This is the rear half of an air chamber on a glove's wrist, at up to 125 kPa and down to -75 kPa. Measure from the middle of the flat underside of the cover above it. The cover is flat for 21.6 mm to either side, then curves down at R 18 to a slope of 30°. Two ports face the forearm: the thumb's tube 35 mm to the thumb's side and 15 mm down, and the supply hose 35 mm to the other side and 11 mm down. Both lines are 6 mm outside and 4 mm inside. The supply hose gets pulled and bent. A 1.6 mm ABS lid closes the front airtight; together they have 10 mm along the arm, 5 mm to either side of the middle. Below, the body stands in a socket of 8.4 x 26.4 mm, with R 1 in its corners and R 0.75 round its floor. It is centred 1 mm off the middle toward the forearm and 2 mm away from the thumb, with its rim 12 mm down. Its floor is an arc of R 57.5 about an axis 15 mm off the middle, away from the thumb, and 73 mm down. Yearly need: 20,000.

The body is an open tray, 8 mm deep and 80 mm wide, that follows the cover and reaches both ports. ABS, like the lid, can be welded to it round a flat rim 1.6 mm wide.

Walls are 1.6 mm. Even taken as a long strip 22 mm wide, the largest flat area sees only 0.5 × 0.125 × (22/1.6)² = 12 MPa. Corners are R 0.8 inside and R 2.4 outside at the rear, which keeps the wall even.

The foot is moulded in one with the tray and hollowed from the front, but a wall shuts it off from the air. It has a sole curved to the socket's floor and a 0.5 mm lead-in.

The thumb's tube pushes onto a 4.5 mm spigot. The supply hose is cemented 7 mm deep inside a 9 mm boss, so that the boss takes its pull and bending.

It is injection moulded with 1° of draft, but only 0.4 to 0.7° on the short spigot and in the hose's socket, and none in the ports' two holes through the 1.6 mm wall. The tool parts at the seam, so the chamber needs no slides.

CAD program (build123d, mm):

```python
"""Manifold body. x points to the fingers, y to the thumb's side and z up; the origin lies 35 mm below the middle of the cover's flat underside."""

import math
from build123d import *

HOSE_D, HOSE_BORE, SPIGOT_D, SPIGOT_BORE, SPIGOT_LONG, HOSE_GRIP = 6, 4, 4.5, 2.4, 7, 0.3  # tube 6 x 4, which bends to R 15
MANIFOLD_BACK = -5
MANIFOLD_SEAM = 3
MANIFOLD_WALL = 1.6
MANIFOLD_CORNER, MANIFOLD_ROOT = 3, MANIFOLD_WALL / 2  # radii: of its outline, and in the corners between its walls
CHAMBER = [(-40, 19), (-40, 27), (-23, 35), (23, 35), (40, 27), (40, 7), (30, 7), (16, 24), (-20, 24), (-30, 19)]
WRIST_AT, WRIST_R = (-15, -38), 56  # the back of the glove's wrist, as an arc: y and z of its axis, and its radius
BASE_T = 1.5
FOOT_FROM = -15
FOOT_TO = 11
FOOT_RIM = 23
FOOT_CORNER, FOOT_LEAD = 2.7, 0.5  # the foot's round ends and its lead-in clear the socket's rounded corners and floor edge
REAR_PORTS = {"Thumb": (35, 20), "Supply": (-35, 24)}
SUPPLY_BOSS = 9  # the supply hose is cemented into a socket, which takes its pull and its bending
DRAFT = 1
GLUE_GAP = 0.1


def trim(x=(-300, 300), y=(-300, 300), z=(-300, 300)):
    """A box between these limits."""
    return Solid.make_box(x[1] - x[0], y[1] - y[0], z[1] - z[0], Plane((x[0], y[0], z[0])))


def turned(profile, axis=Axis.X):
    """A solid of revolution from (along, diameter) corners."""
    corners = [(a, d / 2, 0) if axis == Axis.X else (d / 2, 0, a) for a, d in profile]
    return Solid.revolve(Face(Wire.make_polygon(corners)), 360, axis)


def chamber_outline(inset):
    with BuildSketch() as outline:
        Polygon(*CHAMBER[::-1], align=None)
        if inset:
            offset(amount=-inset, kind=Kind.INTERSECTION)
        fillet(outline.vertices(), MANIFOLD_CORNER - inset)
    return outline.sketch


def spigot(d, bore, length=SPIGOT_LONG):
    """A smooth spigot along +x, with a lead-in."""
    return turned([(0, bore), (0, d), (length - 1, d - 0.12), (length, d - 0.5), (length, bore + 0.1)])


def over_wrist(y, lift):
    return (y, WRIST_AT[1] + math.sqrt((WRIST_R + lift) ** 2 - (y - WRIST_AT[0]) ** 2))


def foot_outline(inset, top):
    """The foot across x, from its curved sole up to top."""
    y0, y1 = FOOT_FROM + inset, FOOT_TO - inset
    sole = [over_wrist(y, BASE_T + 0.05 + inset) for y in (y0, (y0 + y1) / 2, y1)]
    with BuildSketch() as outline:
        with BuildLine():
            ThreePointArc(*sole)
            Polyline(sole[-1], (y1, top), (y0, top), sole[0])
        make_face()
        fillet(outline.vertices(), FOOT_CORNER - inset)
    return outline.sketch


seam, depth, under = Plane.YZ.offset(MANIFOLD_SEAM), MANIFOLD_SEAM - MANIFOLD_BACK, CHAMBER[-2][1]
socket, edge = HOSE_D - HOSE_GRIP, MANIFOLD_ROOT + MANIFOLD_WALL
supply = turned([(-edge, 0), (-edge, SUPPLY_BOSS + 0.1), (SPIGOT_LONG, SUPPLY_BOSS - 0.3), (SPIGOT_LONG, HOSE_D + 0.8), (SPIGOT_LONG - 1, socket + 0.05), (0, socket - 0.1), (0, 0)])
foot_top = CHAMBER[2][1] - MANIFOLD_WALL
lead_in = extrude(seam * foot_outline(FOOT_LEAD, foot_top), 2 * FOOT_LEAD, dir=(-1, 0, 0), taper=-45)
with BuildSketch() as outline:
    add([chamber_outline(0), foot_outline(0, foot_top)])
    fillet([outline.vertices().sort_by_distance((y, under, 0))[0] for y in (FOOT_FROM, FOOT_TO)], MANIFOLD_ROOT)
with BuildPart() as body:
    extrude(seam * outline.sketch, depth, dir=(-1, 0, 0), taper=DRAFT)
    fillet(body.faces().sort_by(Axis.X)[0].edges(), edge)
    add(trim((MANIFOLD_SEAM - 2 * FOOT_LEAD, MANIFOLD_SEAM), (FOOT_FROM - 1, FOOT_TO + 1), (0, FOOT_RIM + GLUE_GAP)) - lead_in, mode=Mode.SUBTRACT)
    for (y, z), mouth in zip(REAR_PORTS.values(), (spigot(SPIGOT_D, SPIGOT_BORE), supply)):
        add(Pos(MANIFOLD_BACK, y, z) * Rot(0, 0, 180) * mouth)
    for room in (chamber_outline(MANIFOLD_WALL), foot_outline(MANIFOLD_WALL, under)):
        extrude(seam * room, depth - MANIFOLD_WALL, dir=(-1, 0, 0), taper=DRAFT, mode=Mode.SUBTRACT)
        fillet(body.faces(Select.LAST).sort_by(Axis.X)[0].edges(), MANIFOLD_ROOT)
    with BuildSketch(Plane.YZ.offset(MANIFOLD_BACK)):
        for at, bore in zip(REAR_PORTS.values(), (SPIGOT_BORE, HOSE_BORE)):
            with Locations(at):
                Circle(bore / 2)
    extrude(amount=MANIFOLD_WALL, mode=Mode.SUBTRACT)

result = body.part
```
